Four AA cells sit in the belly of a toy robot, and this door keeps them there. Datum: the door's inner face, under the middle of the bay; y toward the tail, z up, mm.
- Bay: 64.6 x 60 outside, corners R2.5.
- Cells: along y, at x ±7.5 and ±22.5, axes at z 7.4, up to 14.5 in diameter.
- Behind the bay's rear wall (outer face y 30.2) are two wells, 14.5 wide, at x ±16. From y 33.5 to 37.4 each has a floor at z -0.1 that can carry the door.
- In front, an M3 thread at (0, -33.5) takes a captive screw with a 5.6 head.
- Opens only with a screwdriver; no loose small parts.
- Holds 92 g of cells through a 1 m drop.
- The playroom floor passes 9 below the datum face at its rear edge.
- 5,000 a year.

One screw is enough if the far edge hooks in. Two toes, 14 mm wide and 1.8 mm thick, reach 3.5 mm over the floors of the wells. The door goes in at 40° and swings shut, so the toes are joggled and cut back to that angle.

The plate is 2 mm polycarbonate, chosen for its toughness in a drop, and keeps well clear of the floor. It spans 67 mm from screw to hooks, and the cells would hit it in mid-span. Three ribs, 4 mm high and 1.3 mm thick, stiffen it along that span. They rise between the cells, where even the largest leave 2.2 mm at the ribs' tips.

A tab in front carries the 3.3 mm screw hole. The inner face is also the underside of the toes, so the injection mould parts there and needs no slide.

CAD program (CadQuery, mm):

```python
"""Battery door. It is hooked in aslant and swung shut. Its origin lies on the inner face, under the middle of the bay."""

from math import radians, tan
import cadquery as cq

WALL = 2
DRAFT = 1
LEAN = 3  # side walls, wells and steel that shuts on steel
GAP = 0.25  # play of moulded slip fits, a side
RIB = 1.3
SCREW_HOLE = 3.3
CELL_L = 50.3
CELL_PITCH = 15
BAY_Y = 54.5
BAY_W = 64.6
BAY_L = 60
DOOR_SCREW_Y = 21
DOOR_BOSS_D = 8.6
HOOK_X = 16
HOOK_W = 14
HOOK_BAR_Y = 88
HOOK_TOE = 3.5
HOOK_T = 1.8
DOOR_SWING = 40
DOOR_RIB = 4


def slope(angle):
    return tan(radians(angle))


wall, bar, toe = BAY_L / 2 + GAP, HOOK_BAR_Y - BAY_Y, HOOK_BAR_Y - BAY_Y + HOOK_TOE
screw_y = DOOR_SCREW_Y - BAY_Y
root_y = 0.5 - BAY_L / 2

# two joggled toes
hook = (
    cq.Workplane("YZ")
    .polyline([
        (wall - 2, 0), (wall - 2, -WALL), (bar - 0.2 - WALL * slope(DOOR_SWING), -WALL), (bar - 0.2, 0), (toe, 0), (toe - 0.4, HOOK_T),
        (wall + HOOK_T * slope(DOOR_SWING), HOOK_T), (wall, 0),
    ])
    .close()
    .extrude(HOOK_W / 2, both=True)
)

plate = (
    cq.Workplane("XY")
    .placeSketch(cq.Sketch().rect(BAY_W - 0.4, BAY_L - 0.4).vertices().fillet(2.3))
    .extrude(-WALL, taper=LEAN)
)
boss = cq.Workplane("XY").center(0, screw_y).circle(DOOR_BOSS_D / 2).extrude(-WALL, taper=LEAN)
gusset = (
    cq.Workplane("XY")
    .polyline([
        (-DOOR_BOSS_D, root_y), (5 - DOOR_BOSS_D, root_y - 5),
        (DOOR_BOSS_D - 5, root_y - 5), (DOOR_BOSS_D, root_y),
    ])
    .close()
    .extrude(-WALL, taper=LEAN)
)

# ribs between the cells
ribs = (
    cq.Workplane("XY")
    .rarray(CELL_PITCH, 1, 3, 1)
    .rect(RIB, CELL_L)
    .extrude(DOOR_RIB, taper=DRAFT)
)

screw_hole = cq.Workplane("XY").center(0, screw_y).circle(SCREW_HOLE / 2).extrude(-WALL)

result = (
    plate
    .union(gusset)
    .union(boss)
    .union(hook.translate((-HOOK_X, 0, 0)))
    .union(hook.translate((HOOK_X, 0, 0)))
    .union(ribs)
    .cut(screw_hole)
)
```
